Please design an upright stiffener for the back wall of a band saw's upper housing. It stands beside the bracket of the blade guide's post and also carries a small roller plate.

x runs right from the stand's middle, y back, z up from the floor. The wall's face is at y -17. A ring-shaped bead round x 25, z 1,602 is pressed 6 mm back into it, between radii 126 and 158. A horizontal brace lies above, its underside at z 1,570, reaching forward to y -57. The floor's top rises 5 degrees to the right, to 1,409.9 at x 165. The post's bracket begins at x 165; an upright tube ends at x 77.

The roller plate lies flat at y -57, x 120 to 162, z 1,412 to 1,444. Its M5 screws are at x 140, z 1,438 and 1,424.5, fitted from the front.

Feeding wood with 100 N, 448 mm below the bracket's middle, bends the wall with 45 N m. Sawdust; 1,500 a year.

The wall has to resist 45 N m beside the bracket, and the roller plate needs a seat 40 mm in front of it. A rectangular S235 tube of 30 x 40 x 2 mm does both: its depth equals that distance. It is sawn to 160 mm and welded to the wall and the brace. The wall's bead passes behind it, so the welds to the wall lie below z 1,475 on the left and 1,505 on the right, and above 1,540 on the left.

The lower end stops at z 1,410. That is just clear of the sloping floor, so a square cut is enough.

The plate's screws need threads in a wall only 2 mm thick, which would hold two and a half turns of M5, and the tube's inside cannot be reached. Two 7 mm holes therefore take rivet nuts. They are countersunk, so the nuts' heads lie flush and the plate sits flat.

If the tube took all the bending alone, 45 N m on about 2,330 mm³ beside a nut's hole would give 19 MPa.

The model, in CadQuery:

```python
"""Strut, from the middle of its lower end, which stands at x 142, y -37, z 1,410."""

import cadquery as cq

TUBE_WALL = 2
TUBE_DEEP = 40
WAY_LOW = 1410
CROSS_Z, CROSS_H, STRUT_X, STRUT_W = 1595, 50, 142, 30
RIVET_NUT_D = 7
RIVET_NUT_HEAD = 8.6
BAND_PLATE_SCREWS = [(140, 1438), (140, 1424.5)]


def box_tube(w, h, length):
    outer = cq.Workplane("XY").box(w, h, length, centered=(True, True, False)).edges("|Z").fillet(2 * TUBE_WALL)
    inner = (
        cq.Workplane("XY")
        .box(w - 2 * TUBE_WALL, h - 2 * TUBE_WALL, length, centered=(True, True, False))
        .edges("|Z")
        .fillet(TUBE_WALL)
    )
    return outer.cut(inner)


result = (
    box_tube(STRUT_W, TUBE_DEEP, CROSS_Z - CROSS_H / 2 - WAY_LOW)
    .copyWorkplane(cq.Workplane("XZ", origin=(0, -TUBE_DEEP / 2, 0)))
    .pushPoints([(x - STRUT_X, z - WAY_LOW) for x, z in BAND_PLATE_SCREWS])
    .cskHole(RIVET_NUT_D, RIVET_NUT_HEAD, 90, depth=2 * TUBE_WALL)
)
```
